At each rear corner of a benchtop robot a narrow clear pane must turn the corner from the rear guard, so that nobody reaches round it; with two to a robot we need 240 a year. Three clips hold it, with slots 6.2 mm wide and M4 cross screws 16 mm from the corner at 125, 412 and 715 mm above the bench, and the pane may enter to 8 mm from the corner. On one side the next pane ends 79 mm from the corner and its top is at 806 mm, where a clamp grips both panes; the deck frame's top is at 104 mm. It must survive knocks and wiping down.

Polycarbonate takes a knock without shattering, and sheet of exactly 6 mm slides into the clips' slots with 0.2 mm of play. Such sheet is commonly sold to within 5%, so it may be 6.3 mm thick, which is 0.1 mm too much for the slots: it must be ordered at 6.1 mm at most, and gauged before it is cut. A router cuts the outline and holes in one set-up, so no tool is needed.

The pane is 66 mm wide and 702 mm high. It starts 8 mm from the corner and ends at 74 mm, which leaves a 5 mm gap to the next pane. Its top is level with that pane at 806 mm, so one straight clamp fits both, and its foot is level with the frame's top.

The three screw holes are 5.5 mm for M4 screws. That 1.5 mm of play keeps the screws from loading the plastic, where a tight hole could start a crack; 5.2 mm of sheet remains to the edge. The corners have 12 mm radii, so they don't catch a hand.

The part in build123d (millimetres):

```python
"""Wing guard.

It lies flat, with y up from the bench. x runs toward the corner, which is at x = 74;
DECK_L (the corner) and WING (the pane's two edges) are measured from the deck's front.
"""

from functools import cache
from build123d import *

DECK_L = 590
RAIL_TOP = 104
GUARD_T = 6
GUARD_TOP = 806
GUARD_R = 12
WING = (516, 582)
CLIP_ZS = (125, 412, 715)
CLIP_SCREW_AT = -16
CLIP_HOLE = 5.5
DOWN = (0, 0, -1)
HANGS = (Align.CENTER, Align.CENTER, Align.MAX)


def facing(out, points):
    """A place at each point, with its z along out."""
    return [Plane(p, z_dir=out).location for p in points]


def drilled(out, points, diameter, depth):
    with Locations(*facing(out, points)):
        Cylinder(diameter / 2, depth, align=HANGS, mode=Mode.SUBTRACT)


def pane(start, end, bottom):
    with BuildSketch() as plan, Locations(((start + end) / 2, (bottom + GUARD_TOP) / 2)):
        RectangleRounded(end - start, GUARD_TOP - bottom, GUARD_R)
    extrude(plan.sketch, amount=GUARD_T)


@cache
def make_wing_guard():
    with BuildPart() as guard:
        pane(0, WING[1] - WING[0], RAIL_TOP)
        drilled(DOWN, [(DECK_L + CLIP_SCREW_AT - WING[0], z, 0) for z in CLIP_ZS], CLIP_HOLE, GUARD_T)
    return guard.part


result = make_wing_guard()
```
